A holding brake in a servo motor grips a thin disc; this piece ties the disc to the shaft while letting it slide. Measure everything from the rear bearing's inner ring, against which it is clamped with 650 N.

That ring is 15.1 mm across, and nothing may rub on the bearing's seal outside it. The shaft is 9.51 mm with a 3 mm wide key, 8 long, centred at 5.35 and reaching 5.96 from the axis. The disc lies from 7.5 to 10.5 and has a 14.46 mm square hole with 2 mm corners. The fixed brake leaves a bore of 18.4 mm from 3.5 to 7.5, and again from 10.5 to 11.3. A 12.5 mm sleeve presses on the far end, at 10.7. Torque is 1.7 N m, in both directions. Yearly need: 3,000.

The key decides the material. 1.7 N m at 5.3 mm is about 320 N on some 5 mm² of keyway, or 64 N/mm², and it reverses. 42CrMo4 takes that with a good margin. The piece is turned, then its square is milled and the keyway broached, and it is blackened.

The front 5.5 mm is a round nose, 14 mm across, so it touches only the bearing's inner ring. Behind it a 14.4 mm square runs under the whole disc with 0.06 mm of play. Its corners are turned to 17.4 mm, which clears the brake's bore by 0.5 mm all round and the disc's rounded corners too. Each flat then pushes the disc with about 90 N.

The keyway faces a flat. The thinnest wall is at its corners in the nose, about 0.7 mm, and that is the spot to watch.

The part in CadQuery (millimetres):

```python
"""Brake hub."""

import cadquery as cq

LEAD_IN = 0.5
SLIP = 0.02
TAIL_BORE = 9.52  # 3/8 inch, slips over the 9.51 shaft
KEY_W = 3
HUB_KEY_DEPTH = 1.4
HUB_L, HUB_NOSE_L, HUB_NOSE_D, HUB_D, HUB_AF = 10.7, 5.5, 14.4, 17.4, 14.4

square = cq.Workplane("XY").box(HUB_AF, HUB_AF, HUB_L, centered=(True, True, False))
nose = cq.Workplane("XY").circle(HUB_NOSE_D / 2 - 0.2).extrude(HUB_NOSE_L)
keyway = cq.Workplane("XY").box(
    TAIL_BORE / 2 + HUB_KEY_DEPTH, KEY_W + SLIP, HUB_L, centered=(False, True, False)
)

hub = (
    cq.Workplane("XY")
    .workplane(offset=HUB_NOSE_L)
    .circle(HUB_D / 2)
    .extrude(HUB_L - HUB_NOSE_L)
    .faces(">Z")
    .edges()
    .chamfer(LEAD_IN)
    .intersect(square)  # the square that drives the disc
    .union(nose)
    .faces(">Z")
    .workplane(origin=(0, 0, 0))
    .hole(TAIL_BORE)
    .faces("<Z")
    .edges(cq.selectors.RadiusNthSelector(0))
    .chamfer(0.3)
    .cut(keyway)
)

result = hub
```
